A small survey boat has two thruster tunnels in its stern. We need the cross wall just ahead of the thrusters, which ties hull to deck and backs up the thrust. 120 a year.

Heights are from the boat's base plane, widths from its centreline.
- Skins, ASA, inner faces: keel at 32.5, tunnel roofs at 111.5, deck crown at 205.5. Between the tunnels there is 60.5 a side at roof height and 57.8 at the keel; above the roofs about 190, widening to 215 at the seam.
- Two metal blocks press on the after face with 100 N each, 46 wide, centred at ±132, from 111.5 to 123.5 high. Foam is glued to the fore face from 114 up, and its fore end is free.
- Two M20 sockets with 15 mm of thread, 12 of it taken by nut and plug, go through at height 178, at 28 and 62 to starboard.
- Three thin leads and a fitter's hand must pass low in the middle.
- Bilge water must run aft, off keel and roofs alike.

This is a flat wall with an awkward outline, so it is laser cut from 3 mm ABS sheet, which the sockets' threads suit and which bonds well to ASA skins. The outline follows the smaller of the skin sections at its two faces, less 0.15 mm for glue, or 0.4 mm beside the tunnels, so the plate goes in square without trimming.

The window is 104 x 86 with 16 mm corners, centred at height 110. It leaves webs of only about 7 mm beside the tunnels. That is acceptable because the thrust lands further out, on solid plate above the roofs: 100 N on 46 x 12 mm is 0.18 MPa, which the plate must carry by itself, since the foam has nothing ahead of it to push on. The glued edge on the roof lies 6 mm below the middle of the load: 600 N mm on a section 46 x 3 mm is about 9 MPa, and ABS yields at about 40.

The socket holes are 20.2 mm and start 15 mm above the window. Water drains through notches of 8 mm radius, cut in the lower outer corners at the keel and again at the tunnel roofs.

CAD program (FreeCAD, mm):

```python
"""Aft bulkhead, drawn lying flat: X to port from the centreline, Y up from the base plane, Z forward from the after face."""

import math
import FreeCAD as App
import Part
from FreeCAD import Vector


def sin(degrees):
    return math.sin(math.radians(degrees))


def cos(degrees):
    return math.cos(math.radians(degrees))


def tan(degrees):
    return math.tan(math.radians(degrees))


SIDES = (1, -1)  # port, starboard
LENGTH = 1200
KEEL_Z = 30  # above the base plane, since the thrusters' housings reach below the keel
WALL = 2.5
RIM_DROP = 3  # the hull's rim lies so far under the knuckle
LAP, SEAM_GAP, BOND = 15, 1, 0.15  # the deck's skirt laps the rim over a bed of gap-filling glue; the other bond lines are thin
LEAN = tan(1.8)  # draft of skirt and rim
DECK_FOOT, HULL_HEAD = 97, 175  # the lines run on past the seam to these heights, and are trimmed
KNUCKLE_BLEND = 4
KEEL_BLEND = 6
DECK_LINES = [
    # x, half beam, knuckle z, flank's foot y and z, shoulder y, crown z, shoulder's blend
    (-10, 78, 165, 70, 174, 50, 208, 4),
    (47, 120, 167, 111, 177, 94, 208, 4),
    (112, 168, 168, 159, 178, 142, 208, 4),
    (152, 205, 164, 182, 175, 165, 208, 5),
    (220, 227, 160, 203, 173, 181, 208, 7),
    (290, 234, 156, 209, 170, 180, 208, 12),
    (340, 235, 151, 211, 167, 174, 208, 18),
    (405, 224, 162, 210, 172, 166, 208, 24),
    (515, 220, 160, 207, 171, 159, 208, 28),
    (590, 215, 156, 202, 168, 149, 215, 32),
    (660, 208, 153, 195, 165, 138, 215, 34),
    (830, 180, 143, 167, 155, 117, 200, 34),
    (970, 138, 134, 126, 147, 88, 184, 28),
    (1085, 88, 128, 78, 140, 50, 167, 20),
    (1150, 53, 127, 45, 135, 26, 155, 13),
    (1185, 29, 126, 23, 132, 13, 141, 6),
    (1200, 16, 125, 12, 128, 6, 130, 3)]
HULL_LINES = [
    # x, chine y, deadrise in degrees, chine's blend, keel pad y, rise of the keel; under water
    (-10, 66, 26, 6, 46, 0),
    (47, 100, 26, 14, 58, 0),
    (115, 150, 26, 22, 58, 0),
    (220, 191, 26, 26, 58, 0),
    (380, 198, 26, 26, 58, 0),
    (510, 195, 26, 26, 58, 0),
    (660, 180, 26, 26, 58, 0),
    (790, 156, 26, 26, 58, 0),
    (870, 135, 28, 26, 51, 2),
    (950, 108, 29, 24, 37, 11),
    (1040, 74, 29, 16, 24, 27),
    (1120, 43, 22, 10, 13, 45),
    (1170, 22, 16, 6, 7, 56),
    (1200, 9, 14, 3, 4, 62)]
RIM_IN = WALL + SEAM_GAP
BED_IN = WALL + BOND
FLUTES = [[(140, 210, 167, 72), (170, 202, 165, 72), (200, 203, 166, 72), (220, 204, 169, 72), (240, 204, 177, 72)],
          [(210, 216, 178, 84), (240, 193, 178, 84), (280, 171, 191, 70), (310, 157, 199, 58), (340, 148, 205, 52), (380, 146, 216, 52)],
          [(240, 244, 166, 84), (290, 206, 166, 84), (335, 191, 171, 80), (385, 162, 188, 66), (440, 136, 198, 55), (490, 125, 201, 52),
           (520, 122, 206, 52), (550, 122, 230, 52)]]
FLUTE_FLOOR, FLUTE_BLEND, FLUTE_REACH = 4, 5, 70
ROOF_Z = 109
TUNNEL_Y = 63
TUNNEL_DRAFT = 2
HEAVY_D = 20  # the M20 sockets
BULKHEAD_X, BULKHEAD_T, BULKHEAD_WINDOW = (183, 1020), 3, (104, 86, 110)  # window: width, height, middle z
FEED_Z = 178
FEED_SOCKETS_Y = (-28, -62)


def fair(rows, x):
    """The other columns of a table of offsets at x, on curves through its rows that never overshoot them."""
    k = min(max(sum(r[0] <= x for r in rows) - 1, 0), len(rows) - 2)
    rates = [[(v - u) / (b[0] - a[0]) for u, v in zip(a, b)] for a, b in zip(rows, rows[1:])]
    slopes = [rates[0], *([2 * p * q / (p + q) if p * q > 0 else 0 for p, q in zip(a, b)] for a, b in zip(rates, rates[1:])), rates[-1]]
    h = rows[k + 1][0] - rows[k][0]
    t = (x - rows[k][0]) / h
    return [(1 + 2 * t) * (1 - t) ** 2 * a + t * (1 - t) ** 2 * h * p + t * t * (3 - 2 * t) * b + t * t * (t - 1) * h * q
            for a, b, p, q in zip(rows[k], rows[k + 1], slopes[k], slopes[k + 1])][1:]


def seam_z(x):
    return fair(DECK_LINES, x)[1] - RIM_DROP


def deck_corners(x):
    """The deck's section, port to starboard: y, z and the length of the blend at each corner."""
    beam, knuckle, foot_y, foot_z, shoulder_y, crown, blend = fair(DECK_LINES, x)
    port = [(beam + (knuckle - DECK_FOOT) * LEAN, DECK_FOOT, 0), (beam, knuckle, KNUCKLE_BLEND), (foot_y, foot_z, KNUCKLE_BLEND), (shoulder_y, crown, blend)]
    return port + [(-y, z, b) for y, z, b in port[::-1]]


def rim_y(x):
    """The hull's half beam at the seam."""
    aft, beam, fore = (fair(DECK_LINES, x + step)[0] for step in (-2, 0, 2))
    return beam + RIM_DROP * LEAN - RIM_IN * math.hypot(1, (fore - aft) / 4)


def hull_corners(x):
    """The hull's section, starboard to port. Its upright rim lies inside the deck's skirt."""
    chine_y, deadrise, blend, pad_y, rise = fair(HULL_LINES, x)
    rim, keel = rim_y(x), KEEL_Z + rise
    port = [(rim + (HULL_HEAD - seam_z(x)) * LEAN, HULL_HEAD, 0),
            (rim - (LAP + KNUCKLE_BLEND) * LEAN, seam_z(x) - LAP - KNUCKLE_BLEND, KNUCKLE_BLEND),
            (chine_y, keel + (chine_y - pad_y) * tan(deadrise), blend), (pad_y, keel, KEEL_BLEND)]
    return [(-y, z, b) for y, z, b in port] + port[::-1]


def flute_corners(rows, x):
    """The section of what a flute takes out of the port flank: a steep inboard wall and a flat floor."""
    y, z, wall = fair(rows, x)
    return [(y - FLUTE_REACH * cos(wall), z + FLUTE_REACH * sin(wall), 0), (y, z, FLUTE_BLEND),
            (y + FLUTE_REACH * cos(FLUTE_FLOOR), z + FLUTE_REACH * sin(FLUTE_FLOOR), 0)]


def section(corners, x, inset):
    """The blended face through corners(x), laid flat, its outline moved inward by inset square to the lofted surface."""
    aft, here, fore = ([Vector(y, z, 0) for y, z, _ in corners(x + step)] for step in (-2, 0, 2))
    normals = [Vector(0, 0, 1).cross(b - a).normalize() for a, b in zip(here, here[1:])]
    points, blends = [], []
    for k, (_, _, blend) in enumerate(corners(x)):
        m, n = normals[max(k - 1, 0)], normals[min(k, len(normals) - 1)]
        half = (m + n).normalize()
        p, q, middle = (inset * math.hypot(1, v.dot(fore[k] - aft[k]) / 4) for v in (m, n, half))
        points.append(here[k] + (m + n) * ((p + q) / 2 / (1 + m.dot(n))) + (m - n) * ((p - q) / 2 / max(1 - m.dot(n), 0.02)))
        blends.append(max(blend - ((p + q) / m.dot(half) - 2 * middle) / (round(m.cross(half).z, 6) or 1), 0.5))
    edges, last = [Part.LineSegment(points[-1], points[0]).toShape()], points[0]
    for a, b, c, blend in zip(points, points[1:], points[2:], blends[1:]):
        start, end = (b + (v - b).normalize() * min(blend, 0.47 * (v - b).Length) for v in (a, c))
        curve = Part.BezierCurve()
        curve.setPoles([start, b, end])
        edges += [Part.LineSegment(last, start).toShape(), curve.toShape()]
        last = end
    edges.append(Part.LineSegment(last, points[-1]).toShape())
    return Part.Face(Part.Wire(edges))


def bulkhead_outline(x, bed=BED_IN):
    """The room inside hull and deck at both faces of a bulkhead, less the bond line. Its upper half reaches over the hull's rim to the deck."""
    halves = []
    seam = seam_z(x) + BOND
    for corners, inset, low in ((hull_corners, bed, seam - LENGTH), (deck_corners, BED_IN, seam)):
        aft, fore = (section(corners, at, inset) for at in (x, x + BULKHEAD_T))
        half = Part.makePlane(LENGTH, LENGTH, Vector(-LENGTH / 2, low, 0))
        halves.append(half.common(aft).common(fore))
    return halves


width, height, z = BULKHEAD_WINDOW
thickness = Vector(0, 0, BULKHEAD_T)
flute = [section(lambda at: flute_corners(FLUTES[0], at), x, -BED_IN) for x in (BULKHEAD_X[0], BULKHEAD_X[0] + BULKHEAD_T)]
flute += [face.mirror(Vector(0, 0, 0), Vector(1, 0, 0)) for face in flute]
hull, deck = (half.cut(flute).extrude(thickness) for half in bulkhead_outline(BULKHEAD_X[0]))
bulkhead = hull.fuse(deck).removeSplitter()

y, top = TUNNEL_Y - BED_IN - BOND, ROOF_Z + BED_IN
for side in SIDES:  # over the tunnels
    points = [Vector(side * a, b, 0) for a, b in ((y - top * tan(TUNNEL_DRAFT), 0), (300, 0), (300, top), (y, top))]
    bulkhead = bulkhead.cut(Part.Face(Part.makePolygon(points + points[:1])).extrude(thickness))

for floor in (KEEL_Z + BED_IN, top):  # limber holes in the outer corners
    corner = max(v.X for v in bulkhead.Vertexes if abs(v.Y - floor) < 1)
    hole = Part.makeCylinder(8, BULKHEAD_T, Vector(corner, floor, 0))
    bulkhead = bulkhead.cut([hole, hole.mirror(Vector(0, 0, 0), Vector(1, 0, 0))])

window = Part.makeBox(width, height, BULKHEAD_T, Vector(-width / 2, z - height / 2, 0))
window = window.makeFillet(16, [e for e in window.Edges if e.BoundBox.ZLength > BULKHEAD_T / 2])
sockets = [Part.makeCylinder(HEAVY_D / 2 + 0.1, BULKHEAD_T, Vector(y, FEED_Z, 0)) for y in FEED_SOCKETS_Y]
bulkhead = bulkhead.cut([window, *sockets])

result = bulkhead.removeSplitter()
Part.show(result)
```
